Two soft bellows on the back of a finger are joined end to end by this piece, which also passes air between them. Their necks are gripped by wire rings of 8.6 mm bore, 19 mm apart; take x = 0 at the rear ring. Each neck has a 7.4 mm bore and a 0.6 mm wall. On the joining piece's side of its ring it widens, outside between 0.5 and 1.2 mm away and inside between 0.86 and 1.56 mm, to a cuff of 9.8 mm bore that ends 3.6 mm from the ring. On the other side the folds begin at 0.7 mm. Pressure reaches 0.12 N/mm², vacuum 0.06, and the joint must stay airtight through every stroke. We need 80,000 a year.

Stretch alone would not keep a soft neck tight for long, so each end has cement to seal it and a barb to hold it. A land of 9.7 mm leaves 0.05 mm a side for cement under the cuff. Pressure tries to part the joint with π/4 x 9.7² x 0.12 = 9 N, which about 57 mm² of cement takes at 0.16 N/mm².

Inside the neck a 7.9 mm stem stretches it by 7%, which centres the cuff and keeps cement out of the folds. Beyond it an 8.7 mm barb snaps in behind the neck. Barb and neck wall together measure 9.9 mm, too thick for the ring.

The material is ABS, which cements well and is stiff. The piece is 24.6 mm long, with a waist of 8 mm. Two core pins meet in the middle, so the bore tapers from 5 mm at each mouth to 4.4 mm.

CAD program (OpenSCAD, mm):

```openscad
// Long link.

$fn = 96;

NECK_D = 8.6;
SKIN = 0.6;
LINK_D = 8;  // a link's waist
COLLAR_D = 11;  // the outside of a bellows' cuff
CUFF_STEP = [0.5, 1.2];
CUFF_END = 3.6;
STRETCH = 0.5;  // a spigot is so much thicker than the neck that it goes into
BOND_LINE = 0.05;  // a side: the room for cement between a cuff and its land
// from the ring, and across: the barb that snaps in behind a neck, and its lead-in
SPIGOT_BARB = [1.6, 8.7];
SPIGOT_TIP = [2.8, 7.1];
LINK_BORE = [4.4, 5];  // at the core pin's tip and at the mouth
LONG_LINK = 19;

function reverse(points) = [for (i = [len(points) - 1 : -1 : 0]) points[i]];

// A round body about X, from points [x, diameter].
module turned(profile) {
    rotate([0, 90, 0])
        rotate_extrude()
            polygon([for (p = profile) [p[1] / 2, p[0]]]);
}

// The end that takes a bellows at the ring x = ring, from the land under the cuff to its tip. The cuff is cemented all round to land and step,
// which seals it. The stem stretches the neck, which centres the cuff and keeps the cement out of the folds; the step stops it as the barb
// snaps in behind the neck. Barb and wall together are too thick to come back through the wire ring.
function spigot(ring, way) =
    let (
        land = COLLAR_D - 2 * (SKIN + BOND_LINE),
        stem = NECK_D - 2 * SKIN + STRETCH,
        at = SPIGOT_BARB[0],
        crest = SPIGOT_BARB[1],
        step = [for (x = CUFF_STEP) x + 0.9 * SKIN],
        profile = [
            [-CUFF_END, land], [-step[1], land], [-step[0], stem],
            [at - 0.3, stem], [at, crest], [at + 0.2, crest], SPIGOT_TIP
        ]
    )
    [for (p = profile) [ring + way * p[0], p[1]]];

// From the front mouth through the link's middle to the rear mouth.
function link_bores(long) = [
    [long + SPIGOT_TIP[0], LINK_BORE[1]],
    [long / 2, LINK_BORE[0]],
    [-SPIGOT_TIP[0], LINK_BORE[1]]
];

long = LONG_LINK;

waist = [
    [CUFF_END + 1.4, LINK_D + 0.4],
    [long / 2, LINK_D],
    [long - CUFF_END - 1.4, LINK_D + 0.4]
];

turned(concat(reverse(spigot(0, -1)), waist, spigot(long, 1), link_bores(long)));
```
